A 5 kg battery pack lies on a sheet-metal tray in a mobile robot. One of these parts stands at each end of it and keeps it from sliding, lifting or shifting sideways. That makes 300 a year.

Datum: the tray's floor as z = 0, the pack's end face as y = 0, the pack's middle as x = 0. The pack is 215 mm wide and reaches from z = 5 to z = 90; its upright edges are rounded to 8 mm, the others to 3. It lies on two foam pads, 30 mm wide and 5 mm thick, centred at x = ±68. At the end where packs are changed, the pads run on beyond the pack, so the part has to stand between them and pass above them. The tray is 240 mm wide inside. It has two M4 threads at x = ±30, 22 mm beyond the pack's end.

If the robot runs into a wall, the pack pushes with about 200 N, centred 47 mm above the floor. At one end a user removes the part by hand to change packs, and should find it easy to put back over the pack.

One bent sheet can do all three jobs, so I laser and fold it from 2.28 mm galvanised steel, which needs no coating afterwards.

A plate 100 mm wide stands against the pack's end. Its foot reaches out 45 mm, past the two screws, so the foot's far end resists tipping. In a collision 200 N × 47 mm = 9.4 N m bends the foot. Across the screw slots 91 mm of width remain, and the stress is about 120 MPa, just under the 140 at which soft sheet may begin to yield.

At the top, a 20 mm lip reaches over the pack. It is flared upward by 10 degrees, so it finds its way over the edge. Two wings, from 8 to 38 mm above the floor, reach 25 mm along the pack's sides with 0.5 mm of play. They stay 9.7 mm inside the tray's walls. Two slots, 4.5 mm wide and 6.5 mm long, along y, take ordinary or thumb screws. Round 4.5 mm holes would give the pack only 0.5 mm lengthwise in all, 0.25 at each end, and a moulded case 280 mm long can vary by more than that; the screws would then miss their threads. The slots give 1.25 mm at each end, 2.5 in all. If a collision drags the foot along under its screws, it stops at the slots' ends, after 2.5 mm at most.

CAD program (CadQuery, mm):

```python
"""Battery stop. Stands on the tray at z = 0, against the pack's end at y = 0; its lip and wings reach over and round the pack, toward -y."""

import math
import cadquery as cq

PACK = (215, 280, 85)
PACK_EDGE_R = 3
PAD = (30, 395, 5)
PACK_STOP_T, PACK_STOP_W, PACK_STOP_FOOT, PACK_STOP_SCREW = 2.28, 100, 45, (30, 22)
PACK_STOP_LIP, PACK_STOP_FLARE = 20, 10  # over the pack, flared by 10 degrees
PACK_STOP_WING, PACK_STOP_WING_Z, PACK_STOP_PLAY = 25, (8, 38), 0.5  # beside the pack
PACK_STOP_SLOT = 6.5  # along y, for packs over or under their length
CLEAR = {2.5: 2.7, 3: 3.4, 4: 4.5, 5: 5.5}


def round_corners(section, *bends):
    """Rounds a sheet's section; each bend is a list of corners and their radius."""
    for corners, radius in bends:
        section.reset().vertices().filter(
            lambda v: any(math.dist((v.X, v.Y), c) < 0.01 for c in corners)
        ).fillet(radius)
    return section.reset()


t, r, flare = PACK_STOP_T, PACK_EDGE_R, math.radians(PACK_STOP_FLARE)
knee, rise, wide = PAD[2] + PACK[2] - r, math.tan(math.pi / 4 - flare / 2), PACK[0] / 2 + PACK_STOP_PLAY
inner, outer = (0, knee + r * rise), (t, knee + (r + t) * rise)
tip = (-PACK_STOP_LIP * math.cos(flare), inner[1] + PACK_STOP_LIP * math.sin(flare))

section = round_corners(
    cq.Sketch().polygon([
        (0, 0), (PACK_STOP_FOOT, 0), (PACK_STOP_FOOT, t), (t, t), outer,
        (tip[0] + t * math.sin(flare), tip[1] + t * math.cos(flare)), tip, inner, (0, 0),
    ]),
    ([(t, t), inner], r),
    ([(0, 0), outer], r + t),
)
stop = cq.Workplane("YZ").placeSketch(section).extrude(PACK_STOP_W / 2, both=True)

half = [(wide, 0), (wide, -PACK_STOP_WING), (wide + t, -PACK_STOP_WING), (wide + t, t)]
wings = round_corners(
    cq.Sketch().polygon([*half, *[(-x, y) for x, y in half[::-1]], half[0]]),
    ([(wide, 0), (-wide, 0)], r),
    ([(wide + t, t), (-wide - t, t)], r + t),
)
stop = stop.union(
    cq.Workplane("XY", origin=(0, 0, PACK_STOP_WING_Z[0]))
    .placeSketch(wings)
    .extrude(PACK_STOP_WING_Z[1] - PACK_STOP_WING_Z[0])
)

# screw slots
slots = (
    cq.Workplane("XY")
    .center(0, PACK_STOP_SCREW[1])
    .rarray(2 * PACK_STOP_SCREW[0], 1, 2, 1)
    .slot2D(PACK_STOP_SLOT, CLEAR[4], 90)
    .extrude(t)
)

result = stop.cut(slots)
```
